An extension spring closes a gripper's jaws when the air fails, and this small post ties its fixed end to the gripper's body. The body's rear face is the datum: it has an M3 thread 8 mm deep, 22 mm beside the axis of a cylinder 21.9 mm across. The spring runs straight back from there, parallel to the cylinder; it is 7.5 mm across and ends in an open hook of 1.2 mm wire. Its pull varies between 37 and 58 N with each stroke. The fitter must be able to tighten the post with a common tool and hang the hook by hand. The room is dry, with some oil mist; 100 a year.

The load is small: 58 N on a 2.3 mm thread relief is 14 MPa. Free-cutting steel 11SMnPb30 therefore does, turned from bar and blackened. The relief lets the 4 mm shoulder seat squarely on the body, and the stud reaches 7 mm into the 8 mm thread.

The post stands out 9.5 mm. Its last 6 mm are milled to a flat 1.6 mm thick, which serves twice: a small spanner or pliers can drive it, and the hook can pass round it. The eye is 2 mm for the 1.2 mm wire, 7 mm from the body, with countersunk mouths so that no sharp edge cuts the hook. Beside the eye about 2.8 mm² of steel remains, at some 20 MPa.

CAD program (build123d, mm):

```python
"""Spring anchor. It is driven by its flat end, whose countersunk eye takes the hook."""

from build123d import *

M3 = 3
LEAD = 0.3
EDGE = 0.4
HOOK_EDGE = 2.5
ANCHOR_D, ANCHOR_L, ANCHOR_THREAD_L, ANCHOR_NECK_D, ANCHOR_NECK_L = 4, 9.5, 7, 2.3, 1.3
EYE_D, EYE_T, EYE_L = 2, 1.6, 6  # the anchor's flat end
LOW_END = (Align.CENTER, Align.CENTER, Align.MIN)
HIGH_END = (Align.CENTER, Align.CENTER, Align.MAX)


def chamfered_hole(d, top, bottom, lead=LEAD):
    """A through hole about z with a lead-in at both mouths, as a cutter."""
    r = d / 2
    with BuildPart(mode=Mode.PRIVATE) as hole:
        with BuildSketch(Plane.XZ):
            Polygon((0, bottom), (r + lead, bottom), (r, bottom + lead), (r, top - lead), (r + lead, top), (0, top), align=None)
        revolve(axis=Axis.Z)
    return hole.part


with BuildPart() as anchor:
    Cylinder(ANCHOR_D / 2, ANCHOR_L, align=LOW_END)
    Cylinder(ANCHOR_NECK_D / 2, ANCHOR_NECK_L, align=HIGH_END)
    with Locations((0, 0, -ANCHOR_NECK_L)):
        Cylinder(M3 / 2, ANCHOR_THREAD_L - ANCHOR_NECK_L, align=HIGH_END)
    rims = anchor.edges().filter_by(GeomType.CIRCLE).sort_by(Axis.Z)
    chamfer([rims[0], rims[-1]], EDGE)
    with Locations(*[(side * (EYE_T + ANCHOR_D) / 2, 0, ANCHOR_L) for side in (1, -1)]):
        Box(ANCHOR_D, ANCHOR_D, EYE_L, align=HIGH_END, mode=Mode.SUBTRACT)
    add(Pos(Z=ANCHOR_L - HOOK_EDGE) * Rot(Y=90) * chamfered_hole(EYE_D, EYE_T / 2, -EYE_T / 2), mode=Mode.SUBTRACT)

result = anchor.part
```
